- Carries the two halves of an exoskeleton's pelvis while their spacing is changed. Two guides lie parallel, 44 mm apart.
- Datum: the middle of its length. A fixed housing holds it in a 12.02 mm bore from -55 to 55 mm, with M6 set screws at -40 and 40.
- On each side a block slides on bronze bushes of 12.04 mm bore. They span 60 mm: from 55 to 115 with the pelvis closed, from 125 to 185 with it open.
- An M6 x 12 screw holds a washer, 18 mm across and 1.6 thick, on each end. It stops the block when the bush reaches 185.
- Worst load: hips driven opposite ways put 46.5 N m across the pair, so 1.06 kN square to each guide.
- Indoor clinic, wiped down. Four a year.

The washers must stop the bushes 185 mm either side of the middle, so the guide is 370 mm long. The bushes need a round, hard, smooth 12 mm surface. Ground shafting comes that way, so the shop only saws it to length and works the ends.

The worst bending comes with the pelvis open, when 70 mm lie free between housing and bush. Both ends are held straight, so the moment is 1,060 N x 70 / 2 = 37 N m. On a solid 12 mm section (170 mm3) that is about 220 MPa, which hardened shaft steel carries.

Each end is tapped M6, 13 mm deep. The screw reaches 10.4 mm in past its washer, so it clamps before it runs out of thread. A 0.5 mm chamfer leads the ends into the bushes without scraping the bronze. There are no flats or grooves: the set screws bear on the plain surface.

The model, in build123d:

```python
"""Guide."""

import math
from build123d import *

PITCH = {3: 0.5, 4: 0.7, 5: 0.8, 6: 1, 8: 1.25, 12: 1.25}   # M12 is fine
LEAD_IN = 0.5
GUIDE_D, GUIDE_L, GUIDE_THREAD = 12, 370, 13


def lathe(profile):
    """The solid that the closed profile (radius, z) sweeps about Z."""
    return Solid.revolve(Face(Wire.make_polygon([(r, 0, z) for r, z in profile])), 360, Axis.Z)


def tapped(plane, points, size, depth):
    """Blind threads at their major diameter, drilled three pitches deeper."""
    core, deep = (size - PITCH[size]) / 2, depth + 3 * PITCH[size]
    shape = lathe([(0, 0), (0, -deep - core / math.tan(math.radians(59))), (core, -deep), (core, -depth), (size / 2, -depth), (size / 2, 0)])
    return [plane * Pos(x, y) * shape for x, y in points]


# Ground shafting, tapped at both ends
with BuildPart() as guide:
    Cylinder(GUIDE_D / 2, GUIDE_L)
    chamfer(guide.edges().filter_by(GeomType.CIRCLE), LEAD_IN)
    for way in (-1, 1):
        add(tapped(Plane((0, 0, way * GUIDE_L / 2), z_dir=(0, 0, way)), [(0, 0)], 6, GUIDE_THREAD), mode=Mode.SUBTRACT)

result = guide.part
```
